Behind the steel bow of a feed pushing robot, something must wipe the last fines off the concrete. It will wear, and the farmer should be able to make up for that with a spanner.
- It lies against the hollow side of a curved steel former, whose lower edge is 35 mm above the floor.
- The curve, on a reference line 27 mm outside that face: radius 460 through 64°, 381 mm straight, radius 165 through 102°, then 476 mm straight. The former runs from 14 to 1664 along it.
- Fourteen M5 screws cross it 50 mm above the floor, at 33 and every 121 mm after.
- A steel strip, 35 to 65 mm high, clamps it from behind.
- Wet grooved concrete with small steps; 11 m/min.
- Fifty a year.

A rigid scraper would catch on every step in the concrete, so this is natural rubber sheet, 6 mm thick, which bends back and springs down again. It is laser-cut flat and takes the bow's curve as the strip clamps it.

The lip is 66 mm high, from 2 to 68 mm above the floor. Half of that lies against the former, and 33 mm hang free to flex. As drawn, the 2 mm gap would leave the last fines lying on a flat floor. So a new lip is set down by 2 mm as it is fitted; 35 mm then hang free, and it just touches once the robot is back on its wheels.

For wear, each screw passes an upright slot, 6 mm wide and 14 long, and not a round hole. As drawn, the screw sits at the slot's lower end, so the lip can be set down by 8 mm in all: 2 mm at fitting and 6 mm for wear. The nuts can be reached only from below, so the robot is first switched off, raised and set on stands. Then the fitter only loosens the fourteen nuts, draws the lip down until a rule shows 35 mm below the former's edge, and tightens them again. The lip ends at 1626, short of the former's right end.

CAD program (FreeCAD, mm):

```python
"""Wear lip. Its slots let it be set down as it wears."""

import math
import FreeCAD as App
import Part
from FreeCAD import Vector

HALF, LENGTH = 485, 1190
TAIL = LENGTH / 2
NOSE_X, NOSE_R = -188, 165
SWEEP, LEFT_R = 26, 460
RIGHT_LEAN = 14
BODY_RIGHT, RIGHT_R = 465, 60
SKIRT_T = 12
ROW_FIRST, ROW_PITCH, ROW_COUNT, ROW_Z = 33, 121, 14, 50
FORMER_T = 15
LIP_T, LIP_ZS, LIP_RUN = 6, (2, 68), (14, 1626)  # behind the former
SLOT_PLAY = 8  # a slot of the bow is this much longer than wide


def tan(degrees):
    return math.tan(math.radians(degrees))


def way(degrees):
    return Vector(math.cos(math.radians(degrees)), math.sin(math.radians(degrees)), 0)


def corners():
    """The plan's corners with their radii, clockwise from the left shoulder to the right one."""
    centre = Vector(NOSE_X, NOSE_R - TAIL, 0)
    nose = centre + way(225 + (SWEEP + RIGHT_LEAN) / 2) * (NOSE_R / math.cos(math.radians(45 + (SWEEP - RIGHT_LEAN) / 2)))
    return [
        (Vector(HALF, nose.y + (HALF - nose.x) * tan(SWEEP), 0), LEFT_R),
        (nose, NOSE_R),
        (Vector(-BODY_RIGHT, nose.y + (BODY_RIGHT + nose.x) / tan(RIGHT_LEAN), 0), RIGHT_R),
    ]


def legs():
    """The outline's arcs and straights: run at the start, length, start point, outward direction, radius."""
    turns, points, found, run, out = (90 - SWEEP, 90 + SWEEP - RIGHT_LEAN, RIGHT_LEAN), corners(), [], 0, 0
    for (point, radius), (after, after_radius), turn, after_turn in zip(points, points[1:], turns, turns[1:]):
        tangent, arc = radius * tan(turn / 2), radius * math.radians(turn)
        straight = (after - point).Length - tangent - after_radius * tan(after_turn / 2)
        found.append((run, arc, point - way(out - 90) * tangent, out, radius))
        out -= turn
        found.append((run + arc, straight, point + way(out - 90) * tangent, out, None))
        run += arc + straight
    return found


LEGS = legs()


def station(run, inset=0, z=0):
    """The point of the outline at that run, and the direction outward."""
    first, _, start, out, radius = [leg for leg in LEGS if leg[0] <= run + 1e-6][-1]
    if radius:
        centre, out = start - way(out) * radius, out - math.degrees((run - first) / radius)
        point = centre + way(out) * radius
    else:
        point = start + way(out - 90) * (run - first)
    return point - way(out) * inset + Vector(0, 0, z), way(out)


def stretches(start, end):
    """The legs between two runs: from, to, radius."""
    return [(max(first, start), min(first + length, end), radius) for first, length, _, _, radius in LEGS if first < end and first + length > start]


def band(start, end, inset, thick, z):
    """A strip that follows the outline, seen from above."""
    there = stretches(start, end)
    back = [(b, a, radius) for a, b, radius in reversed(there)]
    edges = []
    for depth, other, course in ((inset + thick, inset, there), (inset, inset + thick, back)):
        for a, b, radius in course:
            points = [station(run, depth, z)[0] for run in (a, (a + b) / 2, b)]
            curve = Part.Arc(*points) if radius else Part.LineSegment(points[0], points[2])
            edges.append(curve.toShape())
        edges.append(Part.LineSegment(points[2], station(b, other, z)[0]).toShape())
    return Part.Face(Part.Wire(edges))


def upright_slot(centre, outward, width, depth):
    """A slot cutter that reaches depth to both sides of its centre."""
    up = Vector(0, 0, 1)
    side, rise, r = up.cross(outward), up * (SLOT_PLAY / 2), width / 2
    middle = centre - outward * depth
    low, high = middle - rise, middle + rise
    outline = Part.Wire([
        Part.LineSegment(low + side * r, high + side * r).toShape(),
        Part.Arc(high + side * r, high + up * r, high - side * r).toShape(),
        Part.LineSegment(high - side * r, low - side * r).toShape(),
        Part.Arc(low - side * r, low - up * r, low + side * r).toShape(),
    ])
    return Part.Face(outline).extrude(outward * (2 * depth))


def bent_strip(start, end, inset, thick, bottom, top, slots):
    """A sheet rolled to the outline, with upright slots (run, z, width)."""
    strip = band(start, end, inset, thick, bottom).extrude(Vector(0, 0, top - bottom))
    return strip.cut([upright_slot(*station(run, inset + thick / 2, z), d, thick) for run, z, d in slots])


ROW = [(ROW_FIRST + k * ROW_PITCH, ROW_Z) for k in range(ROW_COUNT)]
FORMER_IN = SKIRT_T + FORMER_T
ROW_HOLES = [(*screw, 6) for screw in ROW]
LIP = (*LIP_RUN, FORMER_IN, LIP_T, *LIP_ZS, [(run, z + SLOT_PLAY / 2, d) for run, z, d in ROW_HOLES])

result = bent_strip(*LIP)
Part.show(result)
```
